Feet, motor and housing of a 3.3 kg benchtop centrifuge all meet at its base. Take the centre of the underside as datum, with angles from the right through the rear.
- Three feet with M6 bolts, at radius 72, at 90, 210 and 330 degrees.
- Three rubber motor mounts with M4 studs, at radius 52, at 30, 150 and 270 degrees. They carry about 1.9 kg.
- The plastic housing surrounds it, inner radius 114.9. M3 screws come through its wall at 0, 90 and 180 degrees, at height 13.5. The wall's inner face there is at radius 113.2 and leans inward by 1 degree.
- A drain pipe, 12 across, passes at radius 99, 120 degrees.
- A 4 mm earth stud stands 35 right, 58 to the rear.
- The motor's fan needs air from below. Fingers must not reach mains parts.
- Drips may wet the underside. 20,000 a year.

An earthed floor that carries the motor calls for metal. Galvanised steel, 2 mm thick, is stamped in a progressive die, and the zinc protects it from drips.

The disc has a radius of 114.3 mm, which leaves 0.6 mm to the housing. Three ears, 16 mm wide and 20 mm high, are bent up from the same sheet, so no brackets are needed. They lean inward by 1 degree to lie flat on the housing's wall. Each has a collar pushed through and tapped. With it the M3 thread is 3.3 mm long, over six turns, where the bare sheet would give four. Notches beside each ear let it bend without tearing the disc.

Air enters through 12 slots near the middle and 24 near the edge, about 2,200 mm² in all. They are 3 mm wide, too narrow for a finger. The drain's hole is 14 mm, 1 mm clear of the pipe all round.

CAD program (CadQuery, mm):

```python
"""Base. A vented disc with three turned-up ears; each has a tapped collar."""

from math import cos, radians, sin, tan

import cadquery as cq

BODY_R, RIM_Z = 117, 36  # lower rim
WALL = 3
DRAFT = 1
SCREW_ANGLES, SCREW_D, SCREW_Z = (90, 180, 270), 3, 53  # at the sides and rear; angles count from the front, the height from the table
FLAT_T = 0.5
DRAIN_AT = 99
DRAIN_ANGLE = 120
DRAIN_D = 12
FOOT_AT = 72
FOOT_ANGLES = (90, 210, 330)
FOOT_H = 39.5
BASE_R, BASE_T, VENT_W, VENT_ROWS = 114.3, 2, 3, ((15, 38, 12), (84, 100, 24))  # vents: from, to, count
EAR_W, EAR_H, EAR_BEND, EAR_ROOT, EAR_RELIEF, COLLAR_H = 16, 20, 2, 108.5, 2, 1.3
EARTH_AT = (35, 58)
MOUNT_AT = 52
MOUNT_ANGLES = (30, 150, 270)
LEAN = tan(radians(DRAFT))
EAR_AT = BODY_R - (FOOT_H - RIM_Z) * LEAN - WALL - FLAT_T
EAR_ANGLES = [angle - 90 for angle in SCREW_ANGLES]


def spots(radius, angles):
    return [(radius * cos(radians(angle)), radius * sin(radians(angle))) for angle in angles]


BASE_HOLES = [(6.6, spots(FOOT_AT, FOOT_ANGLES)), (4.5, spots(MOUNT_AT, MOUNT_ANGLES)), (4, [EARTH_AT]), (DRAIN_D + 2, spots(DRAIN_AT, [DRAIN_ANGLE]))]

# The ear lies flat on the wall, which leans in by the draft; its top edge and screw hole are square to the wall
OUT_X, OUT_Z = cos(radians(DRAFT)), sin(radians(DRAFT))
EAR_TOP = EAR_AT - EAR_H * LEAN
EAR_INSIDE = EAR_AT - BASE_T / OUT_X - BASE_T * LEAN

ear = (
    cq.Workplane("XZ")
    .polyline([
        (EAR_ROOT, 0),
        (EAR_AT, 0),
        (EAR_TOP, EAR_H),
        (EAR_TOP - BASE_T * OUT_X, EAR_H - BASE_T * OUT_Z),
        (EAR_INSIDE, BASE_T),
        (EAR_ROOT, BASE_T),
    ])
    .close()
    .extrude(EAR_W / 2, both=True)
)
ear = ear.edges(cq.selectors.NearestToPointSelector((EAR_INSIDE, 0, BASE_T))).fillet(EAR_BEND)
ear = ear.edges(cq.selectors.NearestToPointSelector((EAR_AT, 0, 0))).fillet(EAR_BEND + BASE_T)

screw_plane = cq.Plane(
    origin=(
        BODY_R - (SCREW_Z - RIM_Z) * LEAN - (WALL + FLAT_T) * OUT_X,
        0,
        SCREW_Z - FOOT_H - (WALL + FLAT_T) * OUT_Z,
    ),
    xDir=(0, 1, 0),
    normal=(OUT_X, 0, OUT_Z),
)
collar = cq.Workplane(screw_plane).circle((SCREW_D + BASE_T) / 2).extrude(-(BASE_T + COLLAR_H))
screw_hole = cq.Workplane(screw_plane).circle(SCREW_D / 2).extrude(2 * BASE_T, both=True)
ear = ear.union(collar).cut(screw_hole)

notch = cq.Workplane("XY", origin=(EAR_ROOT, 0, 0)).box(
    EAR_W, EAR_W + 2 * EAR_RELIEF, 4 * BASE_T, centered=(False, True, True)
)

base = cq.Workplane("XY").circle(BASE_R).extrude(BASE_T)
for angle in EAR_ANGLES:
    base = base.cut(notch.rotate((0, 0, 0), (0, 0, 1), angle))
for diameter, places in BASE_HOLES:
    base = base.pushPoints(places).circle(diameter / 2).cutThruAll()
for start, end, count in VENT_ROWS:
    base = (
        base.polarArray((start + end) / 2, 180 / count, 360, count)
        .slot2D(end - start + VENT_W, VENT_W)
        .cutThruAll()
    )
for angle in EAR_ANGLES:
    base = base.union(ear.rotate((0, 0, 0), (0, 0, 1), angle))

result = base
```
